Two of these, one on each side, join a small air gripper to the wide forks that hold a paper card. 80 a year.

Take the middle of the joint as datum. The gripper's finger is steel, 10 mm wide, and its flat end overlaps the part over 13 mm of height; it has one M3 thread in the middle. It stands 2 mm proud of the fork's back face, through a window in the fork. The fork is 76 wide, with four M2.5 threads at x ±33.5, z ±3.

The finger pushes with 20 N, and the fork may meet the card as far as 72.5 mm below the datum. The fork must stay square to the finger although there is only one screw. The part rides at the end of a moving arm, so keep it light.

One screw can't stop the fork from turning, so the bar has a groove 10.1 wide and 2 deep that the finger keys into. The M3 screw then only has to pull.

At the fork's tip 20 N x 72.5 gives 1,450 N mm. Over half the joint's height, 6.5, that is 223 N in the screw. The bar lies behind the finger, so the screw also carries the 20 N itself: 243 N in all, or 48 N/mm².

The bar is milled from 6061 in two set-ups, 76 wide and 13 high. It is 8 thick only over the middle 40, where the groove leaves 6 under the screw's head. Radii of 8 lead down to ends 5 thick, which saves weight where only the fork's small screws sit. Those four M2.5 screws pass through clear holes near the ends, so they hold the fork close to its prongs. The bar is tumbled and anodised red, which makes the moving jaws easy to see.

CAD program (CadQuery, mm):

```python
"""Jaw bar. The middle of the joint lies at x = 0, z = -157.5, and the fork's back face at y = 4.3; y points away from the card."""

import math
import cadquery as cq

CLEARANCE = {2.5: 2.9, 3: 3.4, 4: 4.5, 5: 5.5, 6: 6.6, 8: 9, 10: 10.5}
CARD_T = 0.6
JAW_W = 76
JAW_TOP = -151
FORK_T = 4
FORK_Y = CARD_T / 2
FORK_FACE = FORK_Y + FORK_T
JAW_BAR_H, JAW_BAR_T, JAW_BOSS_W, JAW_BOSS_T, JAW_BLEND = 13, 5, 40, 8, 8
JAW_BLEND_X = JAW_BOSS_W / 2 + math.sqrt(JAW_BLEND ** 2 - (JAW_BLEND - JAW_BOSS_T + JAW_BAR_T) ** 2)
FINGER_W, FINGER_Y = 10, (FORK_FACE - 3, FORK_FACE + 2)
JAW_BAR_Z = JAW_TOP - JAW_BAR_H / 2


def make_jaw_bar():
    bar = (
        cq.Workplane("XY", origin=(0, 0, JAW_TOP - JAW_BAR_H))
        .moveTo(0, FORK_FACE)
        .lineTo(JAW_W / 2, FORK_FACE)
        .lineTo(JAW_W / 2, FORK_FACE + JAW_BAR_T)
        .lineTo(JAW_BLEND_X, FORK_FACE + JAW_BAR_T)
        .tangentArcPoint((JAW_BOSS_W / 2, FORK_FACE + JAW_BOSS_T), relative=False)  # the boss blends into the ends
        .lineTo(0, FORK_FACE + JAW_BOSS_T)
        .mirrorY()
        .extrude(JAW_BAR_H)
    )

    # the finger keys into this groove
    groove = cq.Workplane("XY", origin=(0, sum(FINGER_Y) / 2, JAW_BAR_Z)).box(
        FINGER_W + 0.1, FINGER_Y[1] - FINGER_Y[0], JAW_BAR_H
    )
    bar = bar.cut(groove)

    # clearance holes for the finger's screw and the fork's screws
    back = cq.Workplane("XZ", origin=(0, FORK_FACE, JAW_BAR_Z))
    return (
        bar.copyWorkplane(back)
        .pushPoints([(0, 0)])
        .hole(CLEARANCE[3])
        .copyWorkplane(back)
        .rarray(2 * 33.5, 2 * 3, 2, 2)
        .hole(CLEARANCE[2.5])
    )


result = make_jaw_bar()
```
